- 4,000 a year, two per robot: the side wall of the body, which carries two wheel motors.
- Datum: middle of the outer face; u along the robot, v up, w inward.
- Gearmotors on the inside at u = ±74, v = 0: boss 7 mm across and 2.5 high, two M3 threads 17 mm apart along u.
- Each wheel loads its motor's seat with up to 0.75 N m of bending.
- Top and bottom panels lie on v = ±18.5, with M3 screws at u = ±56.5, w = 6. The bottom one has 3 mm pins at u = ±35, w = 6.
- End covers, 37.4 mm high inside, slide on from the ends and reach in to u = ±80. M3 screws at u = ±84.5, w = 6, top and bottom. Their upright inner face is at u = ±98.5, with 35 degree slopes above and below. Their sides are open and need closing.
- Panels come off often for repairs.

A wall with a flange along the top and bottom is a channel, so I fold it from 1.5 mm 5052 aluminium, 37 mm high with 12 mm flanges.

Each motor's boss pilots in a 7.2 mm hole and two M3 screws hold it. The gearbox face pries over its edge, 12 mm from the screws, so 0.75 N m pulls about 62 N on the pair.

Repeated opening would wear threads in thin aluminium, so eight steel clinch nuts sit in 4.2 mm holes. Those holes come within 1 mm of the bends and would distort if cut in the flat. They are drilled after folding, as are the two 3.3 mm pin holes in the lower flange.

The flanges stop at u = ±89, 9 mm inside the covers. The web runs on as a nose to u = ±98, sloped at 35 degrees, and largely closes the covers' open sides. Where each flange ends, the bend tapers off as a ramp, which leads the cover's lips on.

The part in CadQuery (millimetres):

```python
"""Side channel."""

import math
import cadquery as cq

WHEELBASE = 148
SHEET = 1.5
BEND_R = 1.5
BODY_L, BODY_W, BODY_H = 200, 141, 40
M3_CLEAR = 3.2
SCREW_X, PLATE_SCREW_Y, CAP_SCREW_Y = 64.5, 56.5, 84.5
CORNER_R = 1
FACET_ANGLE = 35
CHANNEL_H = BODY_H - 2 * SHEET
CHANNEL_L, FLANGE_W = 178, 12
NOSE_H, NOSE_GAP = CHANNEL_H - 2 * (BEND_R + SHEET), 0.5  # the web runs on into each end cap
RAMP_L, RAMP_ANGLE = 3.5, 75  # the nose's slope goes on round so much of each bend, and leads the cap's lips onto the flanges
SIDE_HOLE_D, SIDE_HOLE_Y = 4, 45
FLANGE_NUTS = [end * y for y in (PLATE_SCREW_Y, CAP_SCREW_Y) for end in (-1, 1)]
CLINCH_HOLE = 4.2  # M3 self-clinching nuts
PILOT_HOLE = 3.3
PILOT_Y = 35
BOSS_D = 7
MOTOR_SCREWS = 17
DRAFT = 1


def lean(height, angle=DRAFT):
    return height * math.tan(math.radians(angle))


def polar(radius, angle):
    return radius * math.cos(math.radians(angle)), radius * math.sin(math.radians(angle))


def mirrored(points):
    return [(r, -z) for r, z in reversed(points)]


def folded(x):
    """The section of the folded sheet, drawn at this x."""
    side, outer = CHANNEL_H / 2, BEND_R + SHEET
    return (
        cq.Workplane("YZ", origin=(x, 0, 0))
        .moveTo(-side, FLANGE_W)
        .lineTo(-side, outer)
        .tangentArcPoint((outer, -outer))
        .lineTo(side - outer, 0)
        .tangentArcPoint((outer, outer))
        .lineTo(side, FLANGE_W)
        .lineTo(side - SHEET, FLANGE_W)
        .lineTo(side - SHEET, outer)
        .tangentArcPoint((-BEND_R, -BEND_R))
        .lineTo(outer - side, SHEET)
        .tangentArcPoint((-BEND_R, BEND_R))
        .lineTo(SHEET - side, FLANGE_W)
        .close()
    )


def web_outline():
    """The corners of a side channel's web with both its noses."""
    tip, root = BODY_L / 2 - SHEET - NOSE_GAP, CHANNEL_L / 2 + RAMP_L
    nose = [(tip, NOSE_H / 2 - lean(tip - root, FACET_ANGLE)), (root, NOSE_H / 2)]
    return [(end * x, end * y) for end in (1, -1) for x, y in mirrored(nose) + nose]


def flange_ramp():
    """What a slanted edge of the blank leaves of a bend beyond the flange's end."""
    cuts = 5
    wires = []
    for k in range(cuts + 1):
        down, out = polar(1, RAMP_ANGLE * k / cuts)
        plane = cq.Plane((CHANNEL_L / 2 - 1, NOSE_H / 2, BEND_R + SHEET), (1, 0, 0), (0, down, out))
        wires.append(
            cq.Workplane(plane)
            .moveTo(0, BEND_R / 2)
            .rect(1 + RAMP_L * (1 - k / cuts), BEND_R + SHEET, centered=False)
            .val()
        )
    ramp = cq.Workplane(obj=cq.Solid.makeLoft(wires))
    return ramp.intersect(folded(CHANNEL_L / 2).extrude(2 * RAMP_L))


# the web lies on z = 0, and z runs into the body
top, row = CHANNEL_H / 2, BODY_W / 2 - SCREW_X
ramp = flange_ramp()
channel = (
    folded(0)
    .extrude(CHANNEL_L / 2, both=True)
    .edges("|Y and >Z")
    .fillet(CORNER_R)
    .union(cq.Workplane("XY").polyline(web_outline()).close().extrude(SHEET))
)
for part in (ramp, ramp.mirror("YZ")):
    channel = channel.union(part).union(part.rotate((0, 0, 0), (0, 0, 1), 180))

motors = [(end * WHEELBASE / 2, 0) for end in (-1, 1)]
screws = [(x + end * MOTOR_SCREWS / 2, 0) for x, _ in motors for end in (-1, 1)]
sides = [(end * SIDE_HOLE_Y, 0) for end in (-1, 1)]
for points, diameter in ((motors, BOSS_D + 0.2), (screws, M3_CLEAR), (sides, SIDE_HOLE_D)):
    channel = channel.cut(cq.Workplane("XY").pushPoints(points).circle(diameter / 2).extrude(SHEET))

channel = channel.cut(
    cq.Workplane("XZ", origin=(0, 0, row))
    .pushPoints([(x, 0) for x in FLANGE_NUTS])
    .circle(CLINCH_HOLE / 2)
    .extrude(CHANNEL_H, both=True)
).cut(
    cq.Workplane("XZ", origin=(0, -top, row))
    .pushPoints([(end * PILOT_Y, 0) for end in (-1, 1)])
    .circle(PILOT_HOLE / 2)
    .extrude(-SHEET)
)

result = channel
```
